- Job: hold a survey camera in an unmanned aircraft, on soft mounts that keep engine vibration away from it. The engine turns about 100 times a second in cruise and 30 at idle.
- Datum: the camera's screw axis, x aft, y right.
- Camera: 0.55 kg, hangs below with its 100 x 60 mm back against the plate. One 1/4-20 screw from above, 8 mm long, into a socket 8 mm deep.
- Mounts: four gel mounts, 15 mm in diameter, M4 studs with nuts on top, at (±52, ±50). Each gives 1 mm per 5 N.
- Load: 3.8 g.
- Dry, inside the nose; handled whenever the camera is changed.
- 20 a year.

At 3.8 g the camera pulls with 20.5 N in the middle. A central strip 44 mm wide and 2 mm thick, spanning 104 mm, sees 21 MPa at its screw hole and sags 0.24 mm. The frame's ends add about 0.2 mm, and the mounts give 1 mm. So 2 mm of 6061-T6 is stiff enough, and it leaves 6 mm of the screw in the camera's socket.

The outline is 120 x 116 mm, which puts 8 mm of metal round each mount's centre. Two windows, 76 x 28 mm, take out 22 g and leave the strip and a frame between the mounts.

Light matters less than soft here: four mounts make 20 N/mm, or 14 with the plate's own give, and with about 0.6 kg on them the camera swings at 24 Hz, well below the engine's 100 in cruise. At idle the two lie close together, so pictures have to wait for flight.

It is laser-cut, deburred and anodised, since hands touch it often.

CAD program (CadQuery, mm):

```python
"""Camera plate."""

import cadquery as cq

DAMPERS = [(x, y) for x in (-52, 52) for y in (-50, 50)]  # centres of the four mounts
MOUNT_T = 2


def window(xs, ys, r):
    """A rounded rectangle between limits, as thick as the plate."""
    return (
        cq.Workplane("XY")
        .center(sum(xs) / 2, sum(ys) / 2)
        .rect(abs(xs[1] - xs[0]), abs(ys[1] - ys[0]))
        .extrude(MOUNT_T)
        .edges("|Z")
        .fillet(r)
    )


result = (
    cq.Workplane("XY")
    .rect(2 * DAMPERS[-1][0] + 16, 2 * DAMPERS[-1][1] + 16)
    .extrude(MOUNT_T)
    .edges("|Z")
    .fillet(8)
    .faces(">Z")
    .workplane(origin=(0, 0, MOUNT_T))
    .pushPoints(DAMPERS)
    .hole(4.5)
    .faces(">Z")
    .workplane(origin=(0, 0, MOUNT_T))
    .hole(6.6)  # for the 1/4-20 camera screw
)

for side in (-1, 1):
    result = result.cut(window((-38, 38), (side * 22, side * 50), 8))
```
